- Last piece of a window operator's linkage: pushes and pulls the sash through a snap-in bracket.
- Datum: stud axis, z 0 on the top face of the link that holds it.
- Holding link: 2.5 mm thick, 5 mm hole countersunk to 6.5 mm below; flush underneath.
- Above it: a shim, 6 × 12 × 0.5 mm, and a second link, 2.5 mm thick with a 6 mm hole, which must turn freely.
- The sash rail's flat underside is at z 13. The bracket on it is 4 mm thick, with a 6.6 mm eye and two lips 5.9 mm apart near its lower face.
- The sash tilts up to 18° and must snap on and off by hand.
- Load: 120 N in use, 300 N at worst, sideways.
- Outdoors; 100,000 a year.

Tilt and snap-in both ask for a ball. The head is a 6.5 mm ball, 0.1 mm smaller than the eye and 0.6 mm wider than the gap between the lips. Its top is cut flat to fit under the rail. A 5 mm neck leaves room to tilt. Beyond about 12° the head's rounded edge touches the rail, which must then ride about 0.2 mm higher at 18°; this is to be tested.

Below the neck, a 7.5 mm collar, 4.3 mm high, keeps the second link on and lifts the ball's centre to z 11.3. The shoulder is 5.85 mm across and 3.3 mm long, so that link has 0.3 mm of free height.

The sash's load bends the stud most at the tail: 300 N × 11.3 mm on a 5 mm section is about 280 MPa, or 110 MPa in normal use. Cold-headed 304 stands this and does not rust.

The blank is headed, the ball and neck are turned, and the piece is passivated. The tail is set flush in the countersink.

The part in CadQuery (millimetres):

```python
"""Stud."""

import cadquery as cq

LINK_T = 2.5
SHIM_T, PIVOT_PLAY = 0.5, 0.15  # paint and the quench take up to 0.1 of the play
STUD_FLOAT = 0.3
STUD = (6, 5, 6.5)
STUD_COLLAR_D, STUD_COLLAR, STUD_NECK_D, STUD_H = 7.5, 4.3, 5, 9.2
STUD_D, STUD_BALL, STUD_EDGE = 6.5, 8, 0.8  # the head is a flat-topped ball, so that the sash can tilt on it


def stud_shank(r, top):
    """Tail, shoulder and collar, and on them a plain pin of radius r."""
    shoulder, tail, sink = (STUD[0] - PIVOT_PLAY) / 2, STUD[1] / 2, STUD[2] / 2
    cone, under = sink - tail, SHIM_T + LINK_T + STUD_FLOAT
    profile = [
        (0, -LINK_T),
        (sink, -LINK_T),
        (tail, cone - LINK_T),
        (tail, 0),
        (shoulder, 0),
        (shoulder, under),
        (STUD_COLLAR_D / 2, under),
        (STUD_COLLAR_D / 2, under + STUD_COLLAR),
        (r, under + STUD_COLLAR),
        (r, under + top),
        (0, under + top),
    ]
    return cq.Workplane("XZ").polyline(profile).close().revolve(360, (0, 0), (0, 1))


collar = SHIM_T + LINK_T + STUD_FLOAT
ball = (
    cq.Workplane("XY", origin=(0, 0, collar + STUD_BALL))
    .sphere(STUD_D / 2)
    .intersect(cq.Workplane("XY").circle(STUD_D).extrude(collar + STUD_H))
)
stud = (
    stud_shank(STUD_NECK_D / 2, STUD_BALL)
    .union(ball)
    .faces(">Z")
    .edges()
    .fillet(STUD_EDGE)
)

result = stud
```
